- Hard body of a straight screw handle, turned by a gloved hand with up to 10 N m.
- Datum: the handle's lower end.
- Steel spindle: thread end 16.5 mm across, with its shoulder at 6. Above it a knurled shank, 10.08 across, runs to 52.
- The lower end also stops the screw, on a steel boss with a flat top from 18 to 21.7 mm across.
- A soft skin, 1.2 thick, is moulded on afterwards in one connected piece. It lies flush between heights of about 20 and 126 and must not creep round.
- A separate plug closes the top: 26.6 across above a seat at 129, with a 25.2 mm skirt reaching 4 below it.
- Room: 150 long, 40 across.
- Workshop use, oil and dust. Yearly need: 10,000.

A solid plastic handle this thick would cool slowly and sink, so the core is a hollow PP moulding. With skin and plug on, the handle is 133 long, 33 across at the palm and about 29 at the waist.

A sleeve, its wall 2.7 mm at the foot, surrounds the shank. At 10 N m the bore sees only 10,000 / (2π x 25 x 46) = 1.4 MPa of shear. Six ribs, 2.4 thick at the foot, and a 3.5 mm floor carry the torque out to the shell. The hollow widens from 22 to 25.2 towards the open top, so its mandrel draws upwards.

The recess below is 19.8 across at its mouth. It clears the thread and leaves a rim that lands on the boss.

Outside, the surface drops by 1.2 where the skin goes. A hard tongue stays proud on the front and back, and its long edges keep the skin from turning. A shallow field, 11 x 3, lies on the lower cone.

The part in CadQuery (millimetres):

```python
"""Handle core."""

import cadquery as cq

ROOT_R = 1
BALL_Z = 122
THREAD_TO = 98
BORE_D = 10
SHANK_L = 46
HANDLE_Z, HANDLE_L, HANDLE_R = BALL_Z + 92, 133, 16.5
HANDLE_SIDE = [(11.7, 0, 0), (16.8, 21, 30), (14.1, 44, 55), (HANDLE_R, 60, 80), (HANDLE_R, 102, 500), (14.9, 132.7, 7)]  # radius, height, blend
SKIN = [(-20, 23.5), (20, 20.5), (20, 126), (-20, 121)]  # between the hard cone and the hard top: (x, height)
TONGUE = [(-13.3, 128), (-8.8, 85), (-12.7, 56), (1.5, 53), (11.2, 90), (7, 128)]  # hard: (x, height)
TONGUE_R = 2.5
FIELD_AT, FIELD_W, FIELD_H, FIELD_DEPTH = (-2.5, 15), 11, 3, 0.3  # a shallow field on the cone: (x, height)
SKIN_T, SKIN_DRAFT, CORE_DRAFT = 1.2, 1.5, 0.6
RECESS_R, RECESS_L = 9.9, BALL_Z + THREAD_TO - HANDLE_Z  # takes the thread's end, on which the handle sits
HOLLOW = [(11, 9.5), (11.5, 54), (12, 62), (12.6, 129)]  # from the floor to the cap: (radius, height)
SLEEVE_R, SLEEVE_TO = 7.7, RECESS_L + SHANK_L  # round the shank
RIBS, RIB_T = 6, 2.4  # between sleeve and shell
CAP_R = 13.3
CAP_Z = HOLLOW[-1][1]


def handle_body(under=0):
    """The handle's outside, or the face that lies so far under it."""
    side = [(r - under, z) for r, z, _ in HANDLE_SIDE]
    half = cq.Sketch().polygon([(0, 0), *side, (0, HANDLE_L), (0, 0)])
    for r, z, blend in HANDLE_SIDE[1:]:
        half = half.reset().vertices(cq.selectors.NearestToPointSelector((r - under, z, 0))).fillet(blend)
    return cq.Workplane("XZ").placeSketch(half.reset()).revolve(360, (0, 0, 0), (0, 1, 0))


def skin_room():
    """All that the core leaves free for the grip."""
    room = (
        cq.Workplane("XZ")
        .polyline(SKIN)
        .close()
        .extrude(HANDLE_R + 1, taper=-SKIN_DRAFT)
        .mirror("XZ", union=True)
    )
    outline = cq.Sketch().polygon([*TONGUE, TONGUE[0]]).vertices().fillet(TONGUE_R).reset()
    tongue = (
        cq.Workplane("XZ")
        .placeSketch(outline)
        .extrude(HANDLE_R + 2, taper=SKIN_DRAFT)
        .mirror("XZ", union=True)
    )
    return room.cut(tongue).cut(handle_body(SKIN_T))


def hollow():
    """The room in the core, round its ribbed sleeve."""
    floor = HOLLOW[0][1]
    half = (
        cq.Sketch()
        .polygon([(0, floor), *HOLLOW, (0, CAP_Z), (0, floor)])
        .vertices(cq.selectors.NearestToPointSelector((*HOLLOW[0], 0)))
        .fillet(ROOT_R)
        .reset()
    )
    room = cq.Workplane("XZ").placeSketch(half).revolve(360, (0, 0, 0), (0, 1, 0))

    outline = cq.Sketch().circle(SLEEVE_R)
    for i in range(RIBS // 2):
        outline = outline.rect(2 * HANDLE_R, RIB_T, angle=i * 360 / (RIBS // 2))
    near = SLEEVE_R + 1
    outline = (
        outline.clean()
        .reset()
        .vertices(cq.selectors.BoxSelector((-near, -near, -1), (near, near, 1)))
        .fillet(ROOT_R / 2)
        .reset()
    )
    sleeve = (
        cq.Workplane("XY", origin=(0, 0, floor))
        .placeSketch(outline)
        .extrude(SLEEVE_TO - floor, taper=CORE_DRAFT)
    )
    return room.cut(sleeve).union(cap_seat())


def socket():
    """The recess and the bore that take the spindle."""
    recess = cq.Workplane("XY").circle(RECESS_R).extrude(RECESS_L, taper=SKIN_DRAFT)
    bore = cq.Workplane("XY").circle(BORE_D / 2).extrude(SLEEVE_TO)
    return recess.union(bore)


def cap_seat():
    return cq.Workplane("XY", origin=(0, 0, CAP_Z)).circle(CAP_R).extrude(HANDLE_L + 1 - CAP_Z)


field = (
    cq.Workplane("XZ")
    .center(*FIELD_AT)
    .slot2D(FIELD_W, FIELD_H)
    .extrude(HANDLE_R + 1)
    .cut(handle_body(FIELD_DEPTH))
)

result = handle_body().cut(skin_room()).cut(field).cut(hollow()).cut(socket())
```
